- Seat for one drone motor, carried on four rubber dampers at the end of an arm.
- Datum: the rotor's axis; x points outward along the arm.
- Motors fix with M3 screws from below: pairs 19 mm apart along x and 16 mm apart across, four on a 25 mm circle, or three on a 32 mm circle. Shaft ends and clips may stick out under the motor, within 9 mm diameter.
- Dampers at (-22.5, ±16.5) and (19, ±24). Each has a groove 5.8 mm in diameter and 2 mm wide, between collars 7 mm across.
- Thrust: 28 N upward.
- Three motor wires, each about 3 mm thick, must get down past the plate. The arm's fork lies close underneath; the way down is clear beyond x = 19, within 8.5 mm of the centre line.
- The arm's saddle rises past the plate's inner edge. It ends at x = -25.5 and is 23 mm wide.
- We can rout sheet, but not carbon.
- 1,200 needed yearly.

The dampers' grooves fix the thickness at 2 mm, and their places set most of the outline: 54.5 mm long and 57 mm wide, with rounded lobes round the four 5.8 mm holes. Between the inner lobes the edge is set back to x = -25, which clears the saddle by 0.5 mm. Phenolic laminate is light and routes well.

All the motor patterns share one plate as 3.2 mm holes round a 10 mm centre relief, so buyers needn't order a special one. Turning the 25 mm circle to 45 degrees keeps its holes between the two pairs.

The wires go down through a 3.5 × 16 mm slot across the outer end, beyond the fork. Three more slots of that size lie just inside it and on the flanks. No wire may go down through these three: they open onto the fork, only 2.5 mm below, which would pinch it.

The weakest section runs along the centre line, where relief, holes and slots leave about 26 mm of width. Thrust bends it with 290 N mm between the dampers, which is about 17 MPa. The motor's own base stiffens it further.

CAD program (CadQuery, mm):

```python
"""Motor plate."""

from math import cos, radians, sin
import cadquery as cq

M3_CLEAR = 3.2
DAMPERS = ((-22.5, 16.5), (19, 24))
MOTOR_PLATE_T = 2
MOTOR_PLATE = ((-25, 12, 1.2), (-27, 13.5, 1.2), (-27, 21, 4.5), (-17, 21, 6), (9, 28.5, 8), (23.5, 28.5, 4.5), (23.5, 21, 3), (20.5, 17, 3), (20.5, 13, 3), (27.5, 8, 3))
SHAFT_RELIEF = 10
MOTOR_PAIRS, MOTOR_CIRCLE_4, MOTOR_CIRCLE_3 = (19, 16), 25, 32  # M3 bolt patterns of outrunner motors
LEAD_SLOT_W, LEAD_SLOT_L = 3.5, 16
LEAD_SLOTS = ((17, 0, 90), (23, 0, 90), (-5.5, 20.5, 16), (-5.5, -20.5, -16))  # x, y, angle
DAMPER_NECK = 5.8


def turned(x, y, angle):
    """A point turned about the z axis."""
    a = radians(angle)
    return x * cos(a) - y * sin(a), x * sin(a) + y * cos(a)


def both_sides(points):
    return [(x, side * y) for x, y in points for side in (1, -1)]


def mirrored(corners):
    """Corners on +y, followed by their mirror images on the way back."""
    return [*corners, *((x, -y, r) for x, y, r in reversed(corners))]


def rounded(corners, thickness):
    """A polygonal plate through (x, y, corner radius)."""
    body = cq.Workplane("XY").polyline([(x, y) for x, y, _ in corners]).close().extrude(thickness)
    for x, y, r in corners:
        if r:
            body = body.edges(cq.selectors.NearestToPointSelector((x, y, thickness / 2))).fillet(r)
    return body


MOTOR_HOLES = [*(turned(d / 2, 0, a + 90 * k) for k, d in enumerate(MOTOR_PAIRS) for a in (0, 180)),
               *(turned(MOTOR_CIRCLE_4 / 2, 0, a) for a in (45, 135, 225, 315)),
               *(turned(MOTOR_CIRCLE_3 / 2, 0, a) for a in (60, 180, 300))]

plate = (
    rounded(mirrored(MOTOR_PLATE), MOTOR_PLATE_T)
    .faces(">Z").workplane(origin=(0, 0, 0))
    .hole(SHAFT_RELIEF)
    .pushPoints(MOTOR_HOLES).hole(M3_CLEAR)
    .pushPoints(both_sides(DAMPERS)).hole(DAMPER_NECK)
)
for x, y, angle in LEAD_SLOTS:
    plate = plate.pushPoints([(x, y)]).slot2D(LEAD_SLOT_L, LEAD_SLOT_W, angle).cutThruAll()

result = plate
```
